At the top rear of a tall cabinet, one cross member holds the top down, ties the sides and takes the wall straps that keep the cabinet from falling on a child.

- Sides: 898 mm between inner faces. Their 8 mm dowel holes, 18 deep, lie 28 and 60 mm in front of the back panel and 12.5 mm below the top's underside. Dowels are 40 long.
- Back panel: 9 mm thick, with 3.5 × 25 screws at 0 and ±230 mm from the centre line, also 12.5 mm below the top.
- Straps: at ±300 mm on the same line, with 4.2 × 38 screws. Strap and back take up 11.5 mm of their length. Each strap pulls with about 200 N.
- Top: 20 mm thick, with blind holes 45 mm in front of the back, at ±125 and ±375. It takes 4 × 40 screws from below, and they must not come through.
- Goods may reach to 70 mm below the top.
- 300 pieces a year, indoors.

The straps settle the material. Their screws enter the rear edge, where solid oak with its grain along the rail grips them across the grain; plywood would take them between its layers. The pilot holes are 3 mm wide and 27.5 deep, for 26.5 mm of screw.

The rail is 25 mm thick, which puts the edge holes on its middle line and leaves 15 mm of each top screw to bite into the 20 mm top. It is 90 mm wide. That holds both dowels, with 26 mm of wood in front of the forward one, and puts the top screws on the centre line. Their holes are countersunk from below.

Dowel holes in the ends are 24 mm deep. The piece is sawn to size and drilled in a jig.

CAD program (CadQuery, mm):

```python
"""Rear rail. x = 0 is its front edge and x = 90 lies against the back panel; y = 0 is the centre line; z = 0 is its underside and z = 25 lies against the top."""

import cadquery as cq

WIDTH = 950
DEPTH = 485
PLANK_T = 26
SHELF_T = 25
RAIL_W = 90
BACK_T = 9
ROW = 37
PITCH = 32
STRAP_T = 1.5
STRAP_Y = 300
EYELET_T = 1
BACK_SCREW = (3.5, 25)
TOP_SCREW = (4, 40)
STRAP_SCREW = (4.2, 38)
CROSS_SCREWS = (-230, 0, 230)
SCREW_ROW = (-375, -125, 125, 375)
DOWEL_D = 8
DOWEL_L = 40
DOWEL_IN_PLANK = 18
PILOT = {2.9: 2, 3: 2, 3.5: 2.5, 4: 2.8, 4.2: 3}  # drill for each screw
CLEARANCE, TIP_ROOM = 0.5, 1  # round a screw's shank, and under its tip
HANDS = (-1, 1)  # right and left, seen from the front; also the sign of y
INSIDE = WIDTH - 2 * PLANK_T
SHELF_REAR = DEPTH - BACK_T
DOWEL_X = (ROW, ROW + PITCH, DEPTH - ROW - PITCH, DEPTH - ROW)
STRAP_GRIP = STRAP_T + EYELET_T


def pilot(screw, grip):
    """Diameter and depth of a pilot hole for a screw that first passes through a piece of this grip."""
    return PILOT[screw[0]], screw[1] - grip + TIP_ROOM


def dowel_rest(first):
    """Depth of a dowel's second hole."""
    return DOWEL_L + 2 * TIP_ROOM - first


rail = cq.Workplane("XY").box(RAIL_W, INSIDE, SHELF_T, centered=(False, True, False))

# local x runs along +X on the <Y end and along -X on the >Y end
dowel_xs = [x - SHELF_REAR + RAIL_W for x in DOWEL_X[2:]]
for s, end in zip(HANDS, ("<Y", ">Y")):
    rail = (
        rail.faces(end)
        .workplane(origin=(0, 0, 0))
        .pushPoints([(-s * x, SHELF_T / 2) for x in dowel_xs])
        .hole(DOWEL_D, dowel_rest(DOWEL_IN_PLANK))
    )

rail = (
    rail.faces("<Z")
    .workplane(origin=(0, 0, 0))
    .pushPoints([(RAIL_W / 2, y) for y in SCREW_ROW])
    .cskHole(TOP_SCREW[0] + CLEARANCE, 2 * TOP_SCREW[0], 90)
    .faces(">X")
    .workplane(origin=(0, 0, 0))
    .pushPoints([(y, SHELF_T / 2) for y in CROSS_SCREWS])
    .hole(*pilot(BACK_SCREW, BACK_T))
    .faces(">X")
    .workplane(origin=(0, 0, 0))
    .pushPoints([(s * STRAP_Y, SHELF_T / 2) for s in HANDS])
    .hole(*pilot(STRAP_SCREW, BACK_T + STRAP_GRIP))
)

result = rail
```
